This part is the thigh of a powered leg brace, between a hip hub and a knee eye. All distances run from the hip axis. The hub's 14.6 mm square tongue enters from above, from 80 to 190 mm, and is bonded in with epoxy, with M5 cross bolts at 115 and 138 mm. The knee eye has a similar tongue from below, with holes at 23 mm pitch. Two M5 bolts at 312 and 335 mm hold it, and it must pull out by two steps, taking the knee from 371 to 417 mm. At the shortest setting its shoulder stands at 346 mm. In the worst case the hip end bends with 520 N m, falling evenly to zero at the knee, with 80 N m sideways as well. Make 600 a year.

Square tube keeps both tongues from turning and gives the bolts flat walls. A 20 mm tube with 2.5 mm walls is 15 mm inside. The 0.4 mm of play lets the tongues slide in. The M5 bolts draw their two walls together by only part of that, and leave the other two as they are. At the hub the epoxy fills the gap; the knee eye, which must slide, can rock by up to 0.5° when let out.

The critical place is where the hub's tongue ends, at 190 mm. With the knee let out, 520 × 227 / 417 = 283 N m remain there. With its 3 mm corners the tube has 845 mm³, which makes 335 MPa, and the sideways load brings the corner to 405 MPa. That is beyond S355, so the tube is 42CrMo4, quenched and tempered to yield at 650 MPa or more.

It is sawn to 265.5 mm, from the hub's mouth to 0.5 mm short of the knee eye's shoulder. Four 5.5 mm holes are drilled through both walls in a jig. Length is set in the knee eye's row of holes, so the tube needs no extra ones.

The model, in build123d:

```python
"""Thigh tube. z runs from the hip axis down to the knee, so the hub's end is at the bottom of the model."""

from build123d import *

CLEAR = {3: 3.4, 4: 4.5, 5: 5.5, 6: 6.6, 8: 9}  # clearance holes
THIGH = 371
LEG_TUBE = 20
THIGH_WALL, THIGH_CORNER = 2.5, 3
HUB_MOUTH = 80
HUB_BOLTS = (115, 138)
THIGH_PITCH, THIGH_STEPS = 23, 2  # the thigh is let out at its knee end, to 417
KNEE_EYE_SHOULDER = 25
KNEE_EYE_HOLES = [36 + n * THIGH_PITCH for n in range(2 + THIGH_STEPS)]
BUTT = 0.5  # between a tube's end and a shoulder


def bore_at(point, way, d, length=60, centred=True):
    """Cuts a round hole along way, in the part being built."""
    with Locations(Plane(point, z_dir=way)):
        Cylinder(d / 2, length, align=(Align.CENTER, Align.CENTER, Align.CENTER if centred else Align.MIN), mode=Mode.SUBTRACT)


def box_tube(size, wall, corner, start, end):
    """Square tube along z."""
    with BuildPart() as tube:
        with BuildSketch(Plane.XY.offset(start)):
            RectangleRounded(size, size, corner)
            RectangleRounded(size - 2 * wall, size - 2 * wall, corner - wall, mode=Mode.SUBTRACT)
        extrude(amount=end - start)
    return tube.part


Y = (0, 1, 0)
THIGH_TUBE_Z = (HUB_MOUTH, THIGH - KNEE_EYE_SHOULDER - BUTT)
THIGH_BOLTS = [*HUB_BOLTS, *(THIGH - d for d in KNEE_EYE_HOLES[:2])]

with BuildPart() as tube:
    add(box_tube(LEG_TUBE, THIGH_WALL, THIGH_CORNER, *THIGH_TUBE_Z))
    for z in THIGH_BOLTS:
        bore_at((0, 0, z), Y, CLEAR[5])

result = tube.part
```
